A robot's upper arm is carried at the elbow from one side only, by this shaft in the lower arm. Distances run from the upper arm's joint face into the lower arm.
- Upper arm: six M12 threads on a 68 mm circle.
- Lip seal, 110 mm bore, from 4 to 16.
- Two taper roller bearings 32920, 100 mm bore, with inner rings from 24 to 49 and from 86 to 111. Their preload must be adjustable from the far end, the only side that a spanner reaches.
- A 40 mm axle enters 12 mm deep on the centre line, with an M12 thread in its end, and must be drawn in from the far end too.
- Worst load: 18.4 kN across the shaft, acting 195 mm outside the joint face.
- 300 a year.

The load bends the shaft most at the middle of the first bearing, with 18.4 kN × 0.231 m = 4.3 kN m. A 100 mm bar, less all its screw holes, sees about 48 MPa from that, so strength is no worry in 42CrMo4, and I can drill it from end to end.

Six 13.5 mm holes on the 68 mm circle let long M12 screws pass from the far end into the upper arm. A seventh in the middle takes the screw that draws in the axle, whose seat is 14 mm deep.

The first 24 mm are 110 across. That gives the seal its track and the first bearing its shoulder. The rest is 100 and stops at 107.5, 3.5 mm short of the second bearing's face. A retainer can thus press on that ring, with a shim against the shaft's end to set the preload. The same six screws clamp it all. The shaft is turned in two chuckings and drilled on the mill.

CAD program (build123d, mm):

```python
"""Elbow shaft. z runs along its axis toward the upper arm, whose joint face lies at z = -84; the far end is at z = -191.5."""

import math
from collections import namedtuple
from functools import cache
from build123d import *

STOCK = 3  # on cast faces that are machined
LEAD = 0.6  # lead-in chamfers
SEAL_LEAD = 15  # degrees, where a lip seal is pushed on
SHIM = 0.5  # chosen at assembly, in steps of 0.02
POINT = 0.3  # height of a drill's point, in diameters
PITCH = {4: 0.7, 5: 0.8, 6: 1, 8: 1.25, 10: 1.5, 12: 1.75, 16: 2, 20: 2.5}
TAP_DRILL = {4: 3.3, 5: 4.2, 6: 5, 8: 6.8, 10: 8.5, 12: 10.2, 16: 14}
CLEAR = {4: 4.5, 5: 5.5, 6: 6.6, 8: 9, 10: 11, 12: 13.5, 16: 17.5}
UP = (0, 0, 1)
CUT = Mode.SUBTRACT


def polar(length, angle):
    return length * math.cos(math.radians(angle)), length * math.sin(math.radians(angle))


def ring(at, radius, angles, start=0):
    """Places on a circle: so many evenly spaced, or at the angles given."""
    angles = [start + 360 * k / angles for k in range(angles)] if isinstance(angles, int) else angles
    return [at * Pos(*polar(radius, a)) for a in angles]


def lifted(places, height, frame=Location()):
    return [frame * at * Pos(0, 0, height) for at in places]


def rounded_wire(points, radii):
    """A closed polygon with a radius at each corner."""
    corners = []
    for before, p, after, r in zip(points[-1:] + points[:-1], points, points[1:] + points[:1], radii):
        a, b = (before - p).normalized(), (after - p).normalized()
        half = math.radians(a.get_angle(b)) / 2
        corners.append((p + a * (r / math.tan(half)), p + (a + b).normalized() * (r / math.sin(half) - r), p + b * (r / math.tan(half))) if r else (p,))
    edges = []
    for corner, following in zip(corners, corners[1:] + corners[:1]):
        if len(corner) == 3:
            edges.append(Edge.make_three_point_arc(*corner))
        edges.append(Edge.make_line(corner[-1], following[0]))
    return Wire(edges)


def outline(corners, radius=0):
    """A sketch from corners (u, v) or (u, v, radius), anticlockwise."""
    return Face(rounded_wire([Vector(*c[:2]) for c in corners], [c[2] if len(c) > 2 else radius for c in corners]))


def oblong(u0, u1, v0, v1, radius=0):
    return outline([(u0, v0), (u1, v0), (u1, v1), (u0, v1)], radius)


def panel(width, height, radius=0):
    return oblong(-width / 2, width / 2, -height / 2, height / 2, radius)


def disc(d, u=0, v=0):
    return Face(Wire.make_circle(d / 2, Plane((u, v, 0))))


def prism(sketch, z0, z1, at=Location(), edge=0, crown=0, taper=0, mode=Mode.ADD):
    """Extrudes a sketch along the z of a place; edge rounds both ends, crown the upper one."""
    with BuildPart() as feature:
        extrude(Pos(0, 0, z0) * sketch, z1 - z0, dir=UP, taper=taper)
        ends = feature.faces().filter_by(Plane.XY).sort_by(Axis.Z)
        if edge or crown:
            fillet(ends[-1].edges() + (ends[0].edges() if edge else []), edge or crown)
    add(at * feature.part, mode=mode)


Turned = namedtuple("Turned", "start outside inside cone", defaults=[(), 0])  # steps (diameter, up to z), from z = start; cone: length of a seal's lead at the far end


def contour(start, steps, side, cone=0):
    """The (radius, z) line of the outside (side 1) or the bore (side -1), with a lead-in on each edge."""
    line = []
    for k, (d, end) in enumerate(steps):
        r, begin = d / 2, steps[k - 1][1] if k else start
        free = [d > 0 and (not 0 <= j < len(steps) or (d - steps[j][0]) * side > 0) for j in (k - 1, k + 1)]
        line += [(r - side * LEAD, begin), (r, begin + LEAD)] if free[0] else [(r, begin)]
        line += [(r, end - LEAD), (r - side * LEAD, end)] if free[1] else [(r, end)]
    if cone:
        line[-2:] = [(r, end - cone), (r - cone * math.tan(math.radians(SEAL_LEAD)), end)]
    return line


def turn(shape, at=Location(), mode=Mode.ADD):
    inside = shape.inside or [(0, shape.outside[-1][1])]
    spin(contour(shape.start, shape.outside, 1, shape.cone) + contour(shape.start, inside, -1)[::-1], at, mode)


def spin(corners, at=Location(), mode=Mode.ADD):
    """Revolves (radius, z) corners about the z of a place."""
    with BuildPart() as feature:
        revolve(Plane.XZ * outline(corners), Axis.Z)
    add(at * feature.part, mode=mode)


Cut = namedtuple("Cut", "kind at d depth over inner length", defaults=[0, 0, 0])


def drilled(places, d, depth, over=0):
    return [Cut("drill", at, d, depth, over) for at in places]


def pilot_hole(cut):
    """Diameter and full depth of the drill that makes or starts a hole."""
    if cut.kind == "tap":
        return TAP_DRILL[cut.d], cut.depth + 2 * PITCH[cut.d]
    return (cut.d - 0.2, cut.depth + 0.5) if cut.kind == "ream" else (cut.d, cut.depth)


@cache
def swept(cut):
    """The room that one feature takes out."""
    r, top = cut.d / 2, cut.over + 0.3
    with BuildPart() as room:
        if cut.kind == "flat":
            prism(panel(cut.length, cut.d, 10), 0, cut.over)
        elif cut.kind == "ledge":
            prism(oblong(-r, r, 0, STOCK + 1), 0, cut.over)
        elif cut.kind == "sink":
            prism(disc(cut.d), -cut.depth, cut.over)
        elif cut.kind == "undercut":
            prism(disc(cut.d), -cut.depth, cut.length - cut.depth)
        elif cut.kind == "groove":
            prism(disc(cut.d) - disc(cut.inner), -cut.depth, 0)
        elif cut.kind == "spigot":
            spin([(cut.inner / 2, -cut.depth), (r, -cut.depth), (r, 0), (cut.inner / 2 - LEAD, 0), (cut.inner / 2, -LEAD)])
        elif cut.kind == "bore":
            spin([(0, -cut.depth), (r, -cut.depth), (r, -LEAD), (r + LEAD, 0), (0, 0)])
        else:
            d, depth = pilot_hole(cut)
            step = [(d / 2, -cut.depth), (r, -cut.depth)] if d < cut.d else []
            spin([(0, -depth - POINT * d), (d / 2, -depth), *step, (r, top), (0, top)])
    return room.part.solid()


def machine(cuts):
    """Takes out faces and seats, then grooves and holes."""
    for kinds in (("flat", "ledge", "sink", "spigot", "bore"), ("undercut", "groove", "drill", "ream", "tap")):
        rooms = [c.at * swept(c._replace(at=None)) for c in cuts if c.kind in kinds]
        if rooms:
            add(rooms, mode=CUT)


HERE = Location()
ELBOW_JOINT = -84
ELBOW_BEARINGS_AT = (-108, -170)
ELBOW_SEAL = (110, 130, 12)
AXLE_BEARING = (40, 68, 38)
ELBOW_SHAFT = Turned(-192 + SHIM, [(100 - 0.01, ELBOW_BEARINGS_AT[0]), (ELBOW_SEAL[0], ELBOW_JOINT)], [(CLEAR[12], -98), (AXLE_BEARING[0] + 0.02, ELBOW_JOINT)])
ELBOW_SCREWS = ring(HERE, 34, 6)
ELBOW_SHAFT_CUTS = drilled(lifted(ELBOW_SCREWS, ELBOW_JOINT), CLEAR[12], 112)

with BuildPart() as shaft:
    turn(ELBOW_SHAFT)
    machine(ELBOW_SHAFT_CUTS)

result = shaft.part
```
